A robot's elbow reducer is packed with grease and needs its open end closed round a turning 8 mm input shaft, which this part also supports. Measured outward from the reducer's end face (Ø79, eight M4 on Ø71, mouth Ø46, O-ring of 50 mm bore in its groove), a 608 bearing (22 x 7) lies from 2.5 to 9.5 mm, a 12 x 22 x 4 shaft seal from -2 to 2 on the shaft's Ø12 collar, and the back of a Ø45 belt pulley turns at 11. The shaft's inner end runs in a 695 bearing in the reducer's output hub, from -18 to -14 mm. The belt pulls with 80 N at 16 mm; grease must go in through the pulley's 5 mm windows at 16 mm radius, on 1,000 robots a year.

The cap has to centre the shaft on the gear, hold the belt's pull and keep grease in. It is turned from 6061-T6, with the Ø45.96 spigot and the bearing seat cut in one chucking, so that they run true to each other.

One straight bore of 22 mm, 0.012 under size, takes both bearing and seal from the grease side. A lip 1 mm thick at its outer end stops the bearing. The hub ends at 10.5 mm, 0.5 short of the pulley, and is Ø27, which leaves 2.5 mm of wall round the bearing.

The flange is 5 mm thick and covers the O-ring; eight Ø4.5 holes let the reducer's own screws clamp it. Two M4 ports at 16 mm radius, opposite each other, serve as grease inlet and vent. They just clear the hub and line up with the pulley's windows.

The model, in CadQuery:

```python
"""J3 input cap."""

import cadquery as cq

FLANGE = 79
MOUTH = 46
CAP = 5
SCREW_PCD = 71
SCREW_COUNT = 8
SCREW_CLEAR = 4.5
PILOT_DEPTH = 2
INPUT_RACE = 22
INPUT_WIDTH = 7
INPUT_RACE_Z = 2.5
CAP_HUB = 27
CAP_HEIGHT = 10.5
GREASE_PORTS = [(0, 16), (0, -16)]
GREASE_PORT_D = 4
SLIP = 0.04
HOUSING_FIT = 0.012

# Closes a reducer's grease room; one bore takes the bearing and, on the grease side, the shaft seal.
lip = INPUT_RACE_Z + INPUT_WIDTH
pilot_r = (MOUTH - SLIP) / 2
flange_r = FLANGE / 2
hub_r = CAP_HUB / 2
race_r = (INPUT_RACE - HOUSING_FIT) / 2
lip_r = (INPUT_RACE - 3) / 2

# ends and outer corners are broken by edge
edge = 0.4
outside = [
    (pilot_r - edge, -PILOT_DEPTH),
    (pilot_r, -PILOT_DEPTH + edge),
    (pilot_r, 0),
    (flange_r - edge, 0),
    (flange_r, edge),
    (flange_r, CAP - edge),
    (flange_r - edge, CAP),
    (hub_r, CAP),
    (hub_r, CAP_HEIGHT - edge),
    (hub_r - edge, CAP_HEIGHT),
]

bore_edge = 0.3
bore = [
    (race_r + bore_edge, -PILOT_DEPTH),
    (race_r, -PILOT_DEPTH + bore_edge),
    (race_r, lip),
    (lip_r + bore_edge, lip),
    (lip_r, lip + bore_edge),
    (lip_r, CAP_HEIGHT - bore_edge),
    (lip_r + bore_edge, CAP_HEIGHT),
]

face = cq.Workplane("XY", origin=(0, 0, CAP))

result = (
    cq.Workplane("XZ")
    .polyline(outside + bore[::-1])
    .close()
    .revolve(360, (0, 0), (0, 1))
    # reducer screws
    .copyWorkplane(face)
    .polarArray(SCREW_PCD / 2, 180 / SCREW_COUNT, 360, SCREW_COUNT)
    .hole(SCREW_CLEAR)
    # grease ports
    .copyWorkplane(face)
    .pushPoints(GREASE_PORTS)
    .hole(GREASE_PORT_D)
)
```
